A camera head hangs between lift arms, and its two front arms pivot on posts standing out from the head's aluminium side faces. Design that post. Distances are from the side face.

The arm has a flanged polymer bush, bore 8, from 26 to 32, with the flange inward. The arm's outer face is at 35. A cap 12 mm across and 2.5 mm thick lies flush in that face and keeps the arm on; an M3 countersunk screw through the cap goes into the post. The head has 12 mm of usable depth for holding the post.

The arm turns through 48 degrees, slowly, in sewage and grit. When the camera strikes something, one post takes 300 N square to its length, at 29. It must be replaceable with a spanner. Two per vehicle, 120 a year.

A pressed pin couldn't be changed with a spanner, so the post is a stud with a wide collar. The 14 mm collar seats on the head, and an M8 thread 11 mm long pulls it down. To tilt it, the load must overcome 300 × 29 / 7 = 1,240 N of preload, which is little for an M8.

The collar runs out to 25.9 and leaves the bush 0.1 mm of end play. The journal beyond is 7.96 mm across and ends at 32.5, under the cap. At its root the load acts 3.1 mm away: 300 × 3.1 / 49.5 mm³ = 19 MPa.

Grit will get into the bush, so the journal should be hard and rust-resistant: 420 stainless, turned, hardened and ground. Two flats, 12 mm apart near the collar's outer end, take the spanner. The end is tapped M3.

The model, in build123d:

```python
"""Front post."""

from functools import cache
from build123d import *

PITCH = {2: 0.4, 2.5: 0.45, 3: 0.5, 4: 0.7, 5: 0.8, 6: 1.0, 8: 1.25, 10: 1.0, 12: 1.5, 16: 1.5, 20: 1.5, 35: 1.5}
LEAD_IN = 0.4
ARM_T = 8
FRONT_ARM_Y = 65
REAR_ARM_Y = 52
POST_D = 8
CAP_T = 2.5
POST_KINDS = {"rear": (6, 8, 12, 10), "front": (8, 11, 14, 12)}  # thread, its length, collar, flats
BUSH_FLANGE = 1
CARRIER_HALF = 38
Z = Vector(0, 0, 1)
UP = (Align.CENTER, Align.CENTER, Align.MIN)
SIDES = (-1, 1)  # the two flats, at -X and +X


def outline(corners, plane=Plane.XY):
    """A polygon whose corners may have a radius as their third number."""
    with BuildSketch() as sketch:
        Polygon(*[c[:2] for c in corners], align=None)
        for x, y, r in (c for c in corners if len(c) == 3):
            fillet(sketch.vertices().sort_by_distance((x, y, 0))[0], r)
    return plane * sketch.sketch


def turned(profile):
    """Revolves corners (diameter, z) about Z."""
    revolve(outline([(d / 2, z) for d, z in profile], Plane.XZ), Axis.Z)


def facing(points, way):
    return Locations(*[Location(Plane(p, z_dir=way)) for p in points])


def drill(points, way, d, depth):
    with facing(points, way):
        Cylinder(d / 2, depth, align=UP, mode=Mode.SUBTRACT)


def tap(points, way, d, depth):
    """A blind thread; its drill goes three pitches deeper."""
    drill(points, way, d, depth)
    drill(points, way, d - PITCH[d], depth + 3 * PITCH[d])


def stud_end(d, length):
    """Corners of a thread that points down from z = 0, with its lead and its relief."""
    root, relief = round(d - 1.4 * PITCH[d], 1), 2 * PITCH[d]
    return [(0, -length), (root, -length), (d, -length + (d - root) / 2), (d, -relief), (root, -relief), (root, 0)]


POST_LENGTH = {"rear": REAR_ARM_Y - BUSH_FLANGE - CARRIER_HALF, "front": FRONT_ARM_Y - BUSH_FLANGE - CARRIER_HALF}
END_PLAY = 0.1
JOURNAL_D = POST_D - 0.04


def post_profile(kind):
    d, length, collar_d, _ = POST_KINDS[kind]
    collar, end = POST_LENGTH[kind] - END_PLAY, POST_LENGTH[kind] + BUSH_FLANGE + ARM_T - CAP_T
    return stud_end(d, length) + [(collar_d, 0), (collar_d, collar), (JOURNAL_D, collar), (JOURNAL_D, end - LEAD_IN), (POST_D - 0.8, end), (0, end)]


def post(kind):
    """A pivot that stands out along Z from the side face it is screwed into, which is z = 0"""
    profile, (*_, collar_d, flats) = post_profile(kind), POST_KINDS[kind]
    with BuildPart() as part:
        turned(profile)
        with Locations(*[(s * (flats / 2 + 1), 0, POST_LENGTH[kind] - 5) for s in SIDES]):
            Box(2, collar_d, 5, align=UP, mode=Mode.SUBTRACT)
        tap([(0, 0, profile[-1][1])], -Z, 3, 8.5)
    return part.part


@cache
def make_front_post():
    return post("front")


result = make_front_post()
```
